This door closes one side of a fire table and hides the gas cylinder, with the look of woven wicker. Distances run up the sloping side from the floor, and sideways from its middle line. The opening between the legs narrows from 583 mm at 57 mm up to 490 mm at 554 mm up; a fixed strip begins at 557 mm. Hinges on the right leg, at 95 and 500 mm up, have their axis 4.5 mm from the leg and 10.35 mm in front of its centre plane, with leaves 15 mm wide and 30 mm high. A 28 mm knob sits 205 mm left and 497 mm up. Behind it a flat steel plate 24 mm wide, from 477 to 545 mm up, meets an 18 N magnet. The door swings 180° and stays outdoors. 20,000 a year.

The door carries only itself, so it can be thin: 0.6 mm DC01 steel, about 1.4 kg, powder coated. The wicker pattern also stiffens it. There are 44 rows of rounded strands at 11.1 mm pitch, each row shifted half a weave. They rise 1.7 mm, under three sheet thicknesses, which stretches the sheet by about 7%. Matched dies emboss and flange it, and the hole is pierced afterwards.

The outline follows the legs with a 9 mm gap, which puts the hinge axis midway. It is 565 mm wide at the bottom, 472 mm at the top and 497 mm high, and leaves 3 mm under the strip. The flanges are 18 mm deep, enough for the 15 mm hinge leaves to lie on and be welded. Small corner reliefs keep neighbouring flanges apart.

Round the knob the strands stop, leaving a flat 28 mm wide up to the top edge. Knob and plate need it to seat, and a 4.5 mm hole passes the knob's screw.

The model, in FreeCAD:

```python
"""Door. X runs to the right from the side's middle line, Y up the slope from the door's lower edge, which is 57 mm up from
the floor, and Z outward from the door's flat face, which lies 9 mm in front of the legs' centre plane."""

import FreeCAD as App
import Part
from FreeCAD import Vector
from math import atan, cos, hypot, radians, sin, sqrt, tan

PANEL_T = 0.6
CLEAR_M4 = 4.5
TUBE = 20
STANCE, LEAN = 307, 5.4  # from the middle to a leg's axis at the floor; the lean of each side
SLANT = atan(sin(radians(LEAN)))  # a leg's lean within a side, in radians
PANEL_Y, PANEL_H = 57, 497
ROWS, ROW, WEAVE = 44, 11.1, 76  # rows of strands, their pitch, and the pitch along a row
STAKE, GROOVE, BORDER = 11, 1.2, 6  # between strands, between rows, and the plain edge
RISE, RAMP = 1.7, 2.2  # a strand's round crown and the run of its ends; the sheet stretches by 7%
FLANGE, PANEL_R, RELIEF = 18, 1.8, 2.2
DOOR_GAP = 9
CATCH_X = -205
PULL_D = 28
PULL_Y = 440
PLAIN_Y = 415


def mirrored(*half):
    return [*((-x, y) for x, y in reversed(half)), *half]


def tray(outline, depth, radius, inset):
    """The room within a flanged sheet's outer face, or within its inner face at an inset of one thickness."""
    form = Part.Face(Part.makePolygon([Vector(x, y, -inset) for x, y in outline], True))
    if inset:
        form = form.makeOffset2D(-inset, join=2)
    block = form.extrude(Vector(0, 0, -depth))
    top = [edge for edge in block.Edges if edge.CenterOfMass.z > -inset - 0.01]
    return block.makeFillet(radius - inset, top)


def half_width(y, gap):
    """From a side's middle to a line that keeps a gap from the leg, at y up the slope from the floor."""
    return STANCE - y * tan(SLANT) - (TUBE / 2 + gap) / cos(SLANT)


DOOR_HOLES = [(CATCH_X, PULL_Y)]


def panel_outline(gap):
    return mirrored(*((half_width(PANEL_Y + y, gap), y) for y in (0, PANEL_H)))


def plain_panel(gap):
    outline = panel_outline(gap)
    reliefs = [
        Part.makeBox(2 * RELIEF, 2 * RELIEF, FLANGE, Vector(x - RELIEF, y - RELIEF, -FLANGE))
        for x, y in outline
    ]
    return (
        tray(outline, FLANGE, PANEL_R, 0)
        .cut(tray(outline, FLANGE, PANEL_R, PANEL_T))
        .cut(reliefs)
    )


def strand(length, inset):
    """The room within a strand's outer face, or within its inner face at an inset of one thickness."""
    radius = ((ROW - GROOVE) ** 2 / 4 + RISE**2) / (2 * RISE) - inset
    side = sqrt(radius**2 - (radius - RISE) ** 2)
    end = length / 2 - inset * (hypot(RISE, RAMP) - RAMP) / RISE
    x = length / 2 + RAMP
    left, right = Vector(-x, -side, -inset), Vector(-x, side, -inset)
    arc = Part.Arc(left, Vector(-x, 0, RISE - inset), right).toShape()
    chord = Part.LineSegment(right, left).toShape()
    crown = Part.Face(Part.Wire([arc, chord])).extrude(Vector(2 * x, 0, 0))
    # the ramps run on a little above the crown
    profile = mirrored((end, -inset), (end - 1.25 * RAMP, 1.25 * RISE - inset))
    ramps = Part.Face(Part.makePolygon([Vector(px, -ROW, pz) for px, pz in profile], True))
    return crown.common(ramps.extrude(Vector(0, 2 * ROW, 0))).Solids[0]


def strands(gap, plain, inset):
    """The embossed strands, each row half a weave on from the last. plain: (left, right, bottom) of a patch without any."""
    bosses = []
    for row in range(ROWS):
        y = PANEL_H / 2 + (row - (ROWS - 1) / 2) * ROW
        edge = half_width(PANEL_Y + y, gap) - BORDER
        fields = [(-edge, plain[0]), (plain[1], edge)] if y + ROW / 2 > plain[2] else [(-edge, edge)]
        for left, right in fields:
            for stake in ((k + row % 2 / 2) * WEAVE for k in range(-5, 5)):
                start, end = max(stake + STAKE / 2, left), min(stake + WEAVE - STAKE / 2, right)
                if end - start > 3 * RAMP:
                    place = Vector((start + end) / 2, y, 0)
                    bosses.append(strand(end - start, inset).translated(place))
    return Part.makeCompound(bosses)


def wicker(gap, plain, holes):
    bores = [Part.makeCylinder(CLEAR_M4 / 2, 6, Vector(x, y, -3)) for x, y in holes]
    return (
        plain_panel(gap)
        .cut(bores)
        .fuse(strands(gap, plain, 0))
        .cut(strands(gap, plain, PANEL_T))
    )


DOOR_PANEL = (DOOR_GAP, (CATCH_X - PULL_D / 2, CATCH_X + PULL_D / 2, PLAIN_Y), DOOR_HOLES)

result = wicker(*DOOR_PANEL)
Part.show(result)
```
